Two eccentric steel cartridges, 75 mm across, carry the camshaft of an indexer. A fitter turns them to take up play, then clamps each from above; this part passes the clamping force on.

Take the cartridge's top as zero. A 6.8 mm drilled hole rises from it, square to the cartridge's axis. An M8 × 12 set screw closes the hole, and when it is flush its inner end stands at 46.5 mm. It may go 3 mm deeper or stand up to 5 mm proud.

The cartridge will be reset many times, so its surface must not be marked. Bearing load of up to 720 N acts 1 mm off the cartridge's centre and tries to turn it. We need 600 a year.

The load tries to turn the cartridge with 720 N × 1 mm = 0.72 N m. At 37.5 mm radius and a friction of 0.15, about 130 N of clamping holds it, which an M8 screw gives easily.

What matters is the surface under the clamp. Brass is softer than the steel cartridge, so the rod's end gives way and not the seat. A plain rod of 6.35 mm stock drops into the 6.8 mm hole with 0.45 mm to spare.

It is sawn 46.5 mm long, which brings the screw flush. The screw can make up for a rod 3 mm short or 5 mm long, so the sawn length needs no facing. The ends stay flat, and tumbling removes the burrs.

The model, in build123d:

```python
"""Lock rod."""

from build123d import *

HEIGHT = 200
RECESS = 5
IN_Z = 100
CARTRIDGE_D = 75
ECCENTRIC = 1
CARTRIDGE_PLAY = 0.08
CARTRIDGE_Z = IN_Z - ECCENTRIC
LOCK_SCREW_L = 12
LOCK_ROD_D = 6.35
LOCK_ROD_Z = CARTRIDGE_Z + (CARTRIDGE_D - CARTRIDGE_PLAY) / 2
LOCK_ROD_L = HEIGHT - RECESS - LOCK_SCREW_L - LOCK_ROD_Z
ON_BASE = (Align.CENTER, Align.CENTER, Align.MIN)

with BuildPart() as rod:
    Cylinder(LOCK_ROD_D / 2, LOCK_ROD_L, align=ON_BASE)

result = rod.part
```
